Inside a small screw clamp, one part has to push the hinged jaw open, against about 1 N mm from the jaw's weight, and also shield the jaw's cast aluminium from the screw's turning steel tip, which is flat, 2.3 mm across, and pushes with up to 220 N. From the jaw's pivot, with x along the clamp's arm, y toward it and the jaw nearly shut, the jaw offers a rounded ridge of 3 mm radius about (10.6, -3.3), which takes the thrust, and a 1.95 mm pin at (14.3, -8.7); the frame offers a flat face through (1.4, 4.3), leaning 14° from y. The jaw opens 22° from there and closes 3° further, the room between its cheeks is about 10.8 mm wide, and 30,000 are needed a year. The screw runs in the frame, toward +x and +y at 48° from x, on a line through (8.0, -7.2).

A single leaf can do both jobs, if it is hard enough for the screw's tip and thin enough to flex. It is stainless spring strip 301, 0.2 mm thick and 8.5 mm wide, cut and formed without scrap.

One end hooks 180° round the pin. A 5.0 mm leg leads to a 39° bend that lies on the ridge with the same 3 mm radius, so the thrust goes straight through the strip into the jaw.

The 11.1 mm long leg reaches the frame's face and pushes the jaw open. It ends in a shoe curved to a 1 mm radius, which slides without digging in. Both ends have a straight 0.6 mm lip.

This is the fitted shape; free, the bend is 11° flatter, which gives the preload. Shut, the shoe presses with an estimated 2.9 N, so the long leg sees 2.9 × 11.1 / 0.057 = about 570 MPa, well within hard strip.

CAD program (CadQuery, mm):

```python
"""Spring."""

from math import asin, atan2, cos, degrees, radians, sin, sqrt
import cadquery as cq

ARM_UNDER = 16.1
THROAT_R = 6
THROAT_TOP = 6.1
SPINE_LEAN = 14
ANVIL, ANVIL_R = cq.Vector(10.6, -3.3), 3  # the jaw's rounded ridge, which takes the screw's thrust
ANCHOR = cq.Vector(14.3, -8.7)
PIN_HOLE = 2
LEAF_T, LEAF_W, LONG_ANGLE = 0.2, 8.5, 125.5
HOOK_ANGLE, SHOE_R, SHOE_ANGLE, LIP = 180, 1, 35, 0.6


def polar(length, angle):
    return cq.Vector(length * cos(radians(angle)), length * sin(radians(angle)))


def chord(radius, heading, turn):
    """From start to end of an arc that sets out along heading and turns by turn."""
    return polar(2 * radius * sin(radians(abs(turn)) / 2), heading + turn / 2)


SPINE_TOP = cq.Vector(THROAT_TOP, ARM_UNDER - THROAT_R) - polar(THROAT_R, SPINE_LEAN)
SPAN, RADII = ANCHOR - ANVIL, ANVIL_R + LEAF_T + PIN_HOLE / 2
SHORT_LEG = sqrt(SPAN.Length**2 - RADII**2)
SHORT_ANGLE = degrees(atan2(SPAN.y, SPAN.x) + asin(RADII / SPAN.Length))
VEE_ANGLE = SHORT_ANGLE + 180 - LONG_ANGLE
LEG_ROOT = ANVIL + polar(ANVIL_R - SHOE_R, LONG_ANGLE + 90)
LONG_LEG = ((LEG_ROOT - SPINE_TOP).dot(polar(1, SPINE_LEAN)) - SHOE_R - LEAF_T) / -cos(radians(LONG_ANGLE - SPINE_LEAN))

# It hooks round the jaw's pin and lies on the anvil; its shoe presses on the frame's face above the pivot and opens the jaw
hook_r = (PIN_HOLE + LEAF_T) / 2
lip_angle = SHORT_ANGLE + 180 - HOOK_ANGLE
start = ANCHOR + polar(hook_r, lip_angle - 90) - polar(LIP, lip_angle)

path = (
    cq.Workplane("XY")
    .moveTo(start.x, start.y)
    .polarLine(LIP, lip_angle)
    .tangentArcPoint(chord(hook_r, lip_angle, HOOK_ANGLE))
    .polarLine(SHORT_LEG, SHORT_ANGLE + 180)
    .tangentArcPoint(chord(ANVIL_R + LEAF_T / 2, SHORT_ANGLE + 180, -VEE_ANGLE))
    .polarLine(LONG_LEG, LONG_ANGLE)
    .tangentArcPoint(chord(SHOE_R + LEAF_T / 2, LONG_ANGLE, -SHOE_ANGLE))
    .polarLine(LIP, LONG_ANGLE - SHOE_ANGLE)
    .wire()
)

spring = (
    cq.Workplane(cq.Plane(origin=start, xDir=(0, 0, 1), normal=polar(1, lip_angle)))
    .rect(LEAF_W, LEAF_T)
    .sweep(path)
)

result = spring
```
